A hand-turned screw sets how deep a pipe saw cuts. Heights are from the upper face of the fixed plate that it hangs in.

The plate is 8 mm thick with a 20.2 mm hole. The screw must go in from above and hang on a bronze washer, 20 x 30 x 1.5 mm, lying on that face. A second such washer goes on top. A lock block covers both with a recess 31 mm wide and 8.2 mm deep; the block is 21 mm high with a 20.2 mm hole. Its thumb screw presses on the screw 14.5 mm up.

The sliding head's bronze nut is threaded Tr20 x 4, left hand, and is 36 mm long. It travels between heights -127 and -26 and must stay fully engaged.

The operator's wrench has a 14 mm square socket and gives 20 N m. A stalled saw can load the screw with 6 kN either way. It gets wet. Yearly need: 100.

Everything that goes through the plate must pass a 20.2 mm hole, so thread and journal are both 20 mm and only the collar is larger. The collar is 28 x 5 mm. With two washers it makes a stack of 8.0 mm, which leaves 0.2 mm of play in the recess.

The thread runs from -136 to -18, so the nut has at least 8 mm to spare at each end of its travel.

A 15 mm relief parts thread and journal and is the weakest section. There 6 kN gives 34 MPa, and 20 N m gives 30 MPa in shear. 42CrMo4 has ample reserve for that.

Above the collar the 20 mm shank passes through the lock, where the thumb screw bears on it. The square is 14 mm long and starts 1 mm over the lock. Its diagonal is 19.8 mm, so the shank just gives it full corners.

The screw is turned and threaded on a centre, the square is milled, and the steel is blackened and oiled. The centre's hole in the lower end, about 5 mm across, isn't in the model and must be added to the drawing. Blackening alone hardly stops rust in the wet, so the whole screw is kept greased.

The model, in CadQuery:

```python
"""Depth screw. Its lower end is at z = 0, which is height -136 from the plate's upper face.

TOP_Z is that face; it, HEAD_Z, DEPTH_SCREW_Z and DEPTH_NUT_Z count from the machine's own zero, 206 mm under the face.
NUT_BOSS_Z counts from HEAD_Z, and DEPTH_THREAD_Z from the screw's lower end.
"""

import math
import cadquery as cq

EDGE = 0.5  # lead-in on turned edges
SLIP = 0.03  # off the shaft, for keyed hubs and spigots
FRAME_H = 198
PLATE_T = 8
TOP_Z = FRAME_H + PLATE_T
HEAD_Z = 74
NUT_BOSS_Z = (34, 76)
DEPTH_LEAD, DEPTH_THREAD_D, DEPTH_FLANK, DEPTH_PLAY = 4, 20, 15, 0.2
THRUST_WASHER = (20.2, 30, 1.5)
DEPTH_SCREW = [(DEPTH_THREAD_D, 118), (15, 8), (20, 11.5), (28, 5), (20, 29.5)]
DEPTH_SCREW_Z = TOP_Z + THRUST_WASHER[2] - sum(length for _, length in DEPTH_SCREW[:3])
SQUARE = 14
SQUARE_L = 14
NUT_SEAT_D = 30
DEPTH_NUT = [(NUT_SEAT_D - SLIP, 26), (52, 10)]
DEPTH_NUT_Z = HEAD_Z + NUT_BOSS_Z[1] - DEPTH_NUT[0][1]


def depth_groove():
    """(radius, half width) of the trapezoidal groove, at its floor and past its crest."""
    flank = math.tan(math.radians(DEPTH_FLANK))
    return [((DEPTH_THREAD_D - DEPTH_LEAD / 2) / 2 + h, (DEPTH_LEAD + DEPTH_PLAY) / 4 + h * flank) for h in (-DEPTH_LEAD / 4 - 0.25, DEPTH_LEAD / 4 + 0.2)]


def helical_groove(groove, lead, through, start, end, left=False):
    """Turns of a groove that crosses +X at the height `through`, to run out past start and end."""
    (r0, w0), (r1, w1) = groove
    first = through + lead * math.floor((start - w1 - through) / lead + 0.5) - lead / 2
    path = cq.Workplane(obj=cq.Wire.makeHelix(lead, lead, r0, lefthand=left))
    turn = (
        cq.Workplane("XZ")
        .polyline([(r0, -w0), (r1, -w1), (r1, w1), (r0, w0)])
        .close()
        .sweep(path, isFrenet=True)
        .val()
    )
    count = math.ceil((end + w1 - first) / lead)
    return [turn.moved(cq.Location((0, 0, first + k * lead), (0, 0, 1), 180)) for k in range(count)]


DEPTH_THREAD_Z = DEPTH_NUT_Z - DEPTH_SCREW_Z + DEPTH_LEAD / 2  # where the screw's groove crosses +X

# turned shaft
thread_d, thread_l = DEPTH_SCREW[0]
screw = cq.Workplane("XY").circle(thread_d / 2).extrude(thread_l)
for d, length in DEPTH_SCREW[1:]:
    screw = screw.faces(">Z").workplane().circle(d / 2).extrude(length)

# both ends and the collar
screw = screw.edges("<Z or >Z").chamfer(EDGE)
screw = screw.edges(cq.selectors.RadiusNthSelector(-1)).chamfer(EDGE)

# left-hand thread, running out over the neck
turns = helical_groove(depth_groove(), DEPTH_LEAD, DEPTH_THREAD_Z, 0, thread_l, True)
screw = screw.cut(cq.Workplane("XY").newObject(turns))

# square at the upper end
result = (
    screw.faces(">Z")
    .workplane(origin=(0, 0, 0))
    .circle(DEPTH_THREAD_D)
    .rect(SQUARE, SQUARE)
    .cutBlind(-SQUARE_L)
)
```
